Knocks on a portable console's lid land first on its corners. Design the protector for the two corners at the latch end. Origin: lid middle in plan; x right, y towards the latch.

1. The lid is 437 x 304 mm with each corner cut by 24 x 10 mm. It is 12.95 mm thick: a metal shell of 9.53 mm and a screwed front frame of 3.42 mm.
2. The shell may be recessed from its front face, up to 12 mm in from the edge, for x above 155 and y above 102. The frame then covers the recess.
3. The protector stays on without adhesive, yet can be replaced with the frame off.
4. Bumpers on the base stand 3 mm outside the same outline; stand out as far, but no more than 5 mm.
5. The console weighs up to 59 N and may be set down on its side.
6. One design for left and right: 1,000 a year.

A band of EPDM rubber, 3 mm thick and as high as the lid, wraps the corner from x 160 to y 108. It stands level with the base's bumpers, so both meet the floor together. It is compression moulded, and its outer edges are chamfered by 0.5 mm.

To hold it without adhesive, a tongue on its inner side reaches 5 mm into the shell. At each end the tongue swells into a lobe of 4 mm radius. Part of each lobe lies behind metal, so the guard cannot be pulled outward. With the front frame off, it lifts straight out. The lobes reach 10 mm in from the edge, within the 12 mm allowed.

The tongue is 6.1 mm thick and centred in the guard's height. It therefore starts 3.42 mm from either face, which is exactly the frame's thickness. Turned over, the same guard fits the opposite corner, and one mould serves both sides.

The model, in CadQuery:

```python
"""Upper guard."""

from math import atan2, radians, tan
import cadquery as cq

WIDTH, DEPTH, CORNER_R = 437, 304, 4
CUT_X, CUT_Y = 24, 10  # the slanted corners
EDGE_BREAK = 0.5
SHELL_T = 9.53
BEZEL_T = 3.42
LID_T = SHELL_T + BEZEL_T
GUARD_T = 3
GUARD_Y = 108
UPPER_GUARD_X = 160
TONGUE = 5
LOBE_R = 4


def octagon(inset):
    """The corners of the lid's outline, moved in by inset, anticlockwise from the latch end of its right edge."""
    slant = atan2(CUT_Y, CUT_X)
    a = (WIDTH / 2 - inset, DEPTH / 2 - CUT_Y - inset * tan(radians(45) - slant / 2))
    b = (WIDTH / 2 - CUT_X - inset * tan(slant / 2), DEPTH / 2 - inset)
    rear = [a, b, (-b[0], b[1]), (-a[0], a[1])]
    return rear + [(-x, -y) for x, y in rear]


def plan(inset, amount):
    return (
        cq.Workplane("XY")
        .polyline(octagon(inset))
        .close()
        .extrude(amount, both=True)
        .edges("|Z")
        .fillet(max(CORNER_R - inset, 1))
    )


def quadrant(x, y):
    return cq.Workplane("XY", origin=(x, y, 0)).box(
        100, 100, 2 * LID_T, centered=(False, False, True)
    )


def tongue(start, amount):
    """The part of a guard that lies in the shell; a lobe at each end locks it there."""
    x, y, lobe = start + LOBE_R, GUARD_Y + LOBE_R, TONGUE + 1
    lobes = (
        cq.Workplane("XY")
        .pushPoints([(x, DEPTH / 2 - lobe), (WIDTH / 2 - lobe, y)])
        .circle(LOBE_R)
        .extrude(amount, both=True)
    )
    return (
        plan(-0.5, amount)
        .cut(plan(TONGUE, LID_T))
        .intersect(quadrant(x, y))
        .union(lobes)
    )


start = UPPER_GUARD_X

guard = (
    plan(-GUARD_T, LID_T / 2)
    .faces("|Z")
    .edges()
    .chamfer(EDGE_BREAK)
    .cut(plan(0, LID_T))
    .intersect(quadrant(start, GUARD_Y))
    .union(tongue(start, LID_T / 2 - BEZEL_T))
)

result = guard
```
